This part seals a small vacuum gripper against dry glass panels at up to 50 °C. Heights run down from the underside of the metal fitting that carries it.

- Fitting: flat underside, 15 mm across. Its hollow spigot is a cone from Ø8.8 at 0 to Ø6.2 at 1.86 mm, then a Ø6.2 shank to 3.78, a Ø6.8 bead from 3.89 to 4.09, and a taper to Ø5.3 at 5.4.
- A stiff backing ring, Ø12.8 bore, Ø14 outside, sits round the part from 2 to 4 mm. It is fitted from the top.
- Glass no more than 10 mm down; neighbouring grippers on 25 mm centres must not touch.
- Hold 22 N straight and 21 N sideways at 90 kPa; stay on the spigot at 44 N.
- Take up 1.5 mm of height, leave no marks and keep the spigot off the glass.
- Change by hand; alcohol may be used for wetting.
- 50,000 a year.

It must be soft enough to seal, wear well and leave glass clean, so I choose clear TPU, injection moulded at this volume.

The lip is 22 mm across and spreads to about 23 mm when flat, inside the 25 mm spacing. The skirt is 0.5 mm thick, with a hollow behind its root so that it rolls there and the lip stays down. Ten cleats keep the vacuum spread to a radius of 8.2 mm. Their feet stop the stroke after 1.8 mm, with the spigot's end still 0.8 mm off the glass.

The bore narrows to one 5.5 mm land, 11 % under the shank, which seals by tension and closes behind the bead. It widens both ways from there, so neither mould pin is undercut. The funnel above also lets the collar yield when the ring is pushed over it.

The ring's recess needs slides. They meet the core at the rim's widest edge, 0.4 mm above the lip plane, which keeps flash off the sealing face.

CAD program (CadQuery, mm):

```python
"""Cup. Heights run up from the free lip; the fitting's underside is at CUP_H."""

import math
import cadquery as cq

LIP_D = 22
CUP_H = 8
RIM_H = 0.4  # the widest edge, where the mould parts
CONTACT_D = 21.4  # the edge that meets the work first
SKIRT_ANGLE = 27
SKIRT_BLEND_R = 1
NECK_D = 14.5
COLLAR_H = 2
COLLAR_EDGE_R = 0.3  # leads the ring on
SHOULDER_EDGE_R = 0.1
ROOT_WALL = 0.7  # at the top of the hollow
HOLLOW_ANGLE = 15  # of both its sides, from the axis
CEILING = 3.2  # the hollow's top
HOLLOW_BLEND_R = 0.3
KNEE_BLEND_R = 1.8  # from the root to the skirt
FLOOR_Z = 2.3  # the neck's underside
FLOOR_D = 11
MOUTH_D = 9  # the funnel guides the bead, and leaves the collar room to yield to the ring
FUNNEL_ANGLE = 35  # from the axis
NECK_BORE_D = 5.5  # 11 % under the spigot's shank, so that the land seals by its own tension, also under a sideways load
CATCH_Z = 4.5  # the land's lower edge
CATCH_EDGE_R = 0.15
POCKET_PLAY = 0.1  # round the bead, a side
POCKET_DRAFT = 1
CLEATS = 10
CLEAT_CLOCK = 26  # from the -Y axis to the first cleat
CLEAT_OUT_R = 8.2
CLEAT_OUT_W = 2.1
CLEAT_IN_R = 3.7
CLEAT_IN_W = 1
CLEAT_Z = 1.8  # the flat feet under the neck, which stop the stroke at full vacuum
CLEAT_FOOT_R = 5.2  # where the feet end
CLEAT_TAIL_H = 0.1  # over the knee; the tails run out flush at CLEAT_OUT_R, so the skirt can't rock on them
CLEAT_ROOT = 0.2  # how far a cleat's blank reaches into the wall
CLEAT_DRAFT = 3
RING_BORE_D = 12.8
RING_PLAY = 0.1  # on the empty neck; the spigot swells the neck and takes it up
RING_H = 2
BEAD_D = 6.8  # the cup goes on and comes off by hand, with its ring in place
BEAD_BACK_ANGLE = 20  # the release ramp, from the cross plane
RING_Z = CUP_H - COLLAR_H - RING_H
WAIST_D = RING_BORE_D - RING_PLAY


def slope(angle):
    return math.tan(math.radians(angle))


def corner(r, z):
    """The vertex of a half section at that radius and height."""
    return cq.selectors.NearestToPointSelector((r, z, 0))


def underside(r):
    """Height of the skirt's sealing face at that radius."""
    return (CONTACT_D / 2 - r) * slope(SKIRT_ANGLE)


def funnel_depth(wide, narrow):
    """Length of the neck's funnel, or of the spigot's cone, between two diameters."""
    return (wide - narrow) / 2 / slope(FUNNEL_ANGLE)


def knee():
    """Where the hollow's outer side meets the skirt's sealing face."""
    top = NECK_D / 2 - ROOT_WALL
    drop = (CEILING - underside(top)) / (1 - slope(HOLLOW_ANGLE) * slope(SKIRT_ANGLE))
    return top + drop * slope(HOLLOW_ANGLE), CEILING - drop


neck, waist, bore, pocket = NECK_D / 2, WAIST_D / 2, NECK_BORE_D / 2, BEAD_D / 2 + POCKET_PLAY
skirt_root = RIM_H + (LIP_D / 2 - neck) * slope(SKIRT_ANGLE)
pocket_top = CATCH_Z - (pocket - bore) * slope(BEAD_BACK_ANGLE)
hollow = [(FLOOR_D / 2, FLOOR_Z), (FLOOR_D / 2 + (CEILING - FLOOR_Z) * slope(HOLLOW_ANGLE), CEILING), (neck - ROOT_WALL, CEILING)]
knee_r, knee_z = knee()
tail_knee, tail_end, cleat_back = (knee_r - CLEAT_TAIL_H, knee_z - CLEAT_TAIL_H / 2), underside(CLEAT_OUT_R), CEILING + CLEAT_ROOT

# Each cleat is a flat foot that carries the work and a low tail over the knee; the vacuum spreads between them
feet = (
    cq.Workplane("XZ")
    .polyline([(pocket, CLEAT_Z), (CLEAT_FOOT_R, CLEAT_Z), (CLEAT_FOOT_R + CLEAT_ROOT, FLOOR_Z + CLEAT_ROOT),
               (pocket, FLOOR_Z + CLEAT_ROOT)])
    .close()
    .revolve(360, (0, 0, 0), (0, 1, 0))
)
tail_section = (
    cq.Sketch()
    .polygon([tail_knee, (CLEAT_OUT_R, tail_end), (CLEAT_OUT_R, tail_end + CLEAT_ROOT), (knee_r + CLEAT_ROOT, knee_z + CLEAT_ROOT),
              (neck - ROOT_WALL + CLEAT_ROOT, CEILING), (neck - ROOT_WALL, CEILING), tail_knee])
    .vertices(corner(*tail_knee)).fillet(KNEE_BLEND_R).reset()
)
tails = cq.Workplane("XZ").placeSketch(tail_section).revolve(360, (0, 0, 0), (0, 1, 0))
wedge = (
    cq.Workplane("XY", origin=(0, 0, cleat_back))
    .polyline([(CLEAT_IN_R, -CLEAT_IN_W / 2), (CLEAT_OUT_R + CLEAT_ROOT, -CLEAT_OUT_W / 2),
               (CLEAT_OUT_R + CLEAT_ROOT, CLEAT_OUT_W / 2), (CLEAT_IN_R, CLEAT_IN_W / 2)])
    .close()
    .extrude(-cleat_back, taper=CLEAT_DRAFT)
    .val()
)
wedges = (
    cq.Workplane("XY")
    .polarArray(0, CLEAT_CLOCK - 90, 360, CLEATS)
    .eachpoint(lambda loc: wedge.moved(loc))
    .combine()
)
cleats = feet.union(tails).intersect(wedges)

section = (
    cq.Sketch()
    .polygon([
        (CONTACT_D / 2, 0), (LIP_D / 2, RIM_H), (neck, skirt_root),  # lip and skirt
        (neck, RING_Z), (waist, RING_Z), (waist, RING_Z + RING_H), (neck, RING_Z + RING_H),  # ring's recess
        (neck, CUP_H), (MOUTH_D / 2, CUP_H), (bore, CUP_H - funnel_depth(MOUTH_D, NECK_BORE_D)),  # collar and funnel
        (bore, CATCH_Z), (pocket, pocket_top), (pocket + (pocket_top - FLOOR_Z) * slope(POCKET_DRAFT), FLOOR_Z),  # bead's pocket
        *hollow, (knee_r, knee_z), (CONTACT_D / 2, 0),
    ])
    .vertices(corner(neck, skirt_root)).fillet(SKIRT_BLEND_R).reset()
    .vertices(corner(knee_r, knee_z)).fillet(KNEE_BLEND_R).reset()
    .vertices(corner(*hollow[0])).fillet(HOLLOW_BLEND_R).reset()
    .vertices(corner(*hollow[1])).fillet(HOLLOW_BLEND_R).reset()
    .vertices(corner(*hollow[2])).fillet(HOLLOW_BLEND_R).reset()
    .vertices(corner(bore, CATCH_Z)).fillet(CATCH_EDGE_R).reset()
    .vertices(corner(neck, CUP_H)).fillet(COLLAR_EDGE_R).reset()
    .vertices(corner(neck, RING_Z)).fillet(SHOULDER_EDGE_R).reset()
)
cup = cq.Workplane("XZ").placeSketch(section).revolve(360, (0, 0, 0), (0, 1, 0)).union(cleats)

result = cup
```
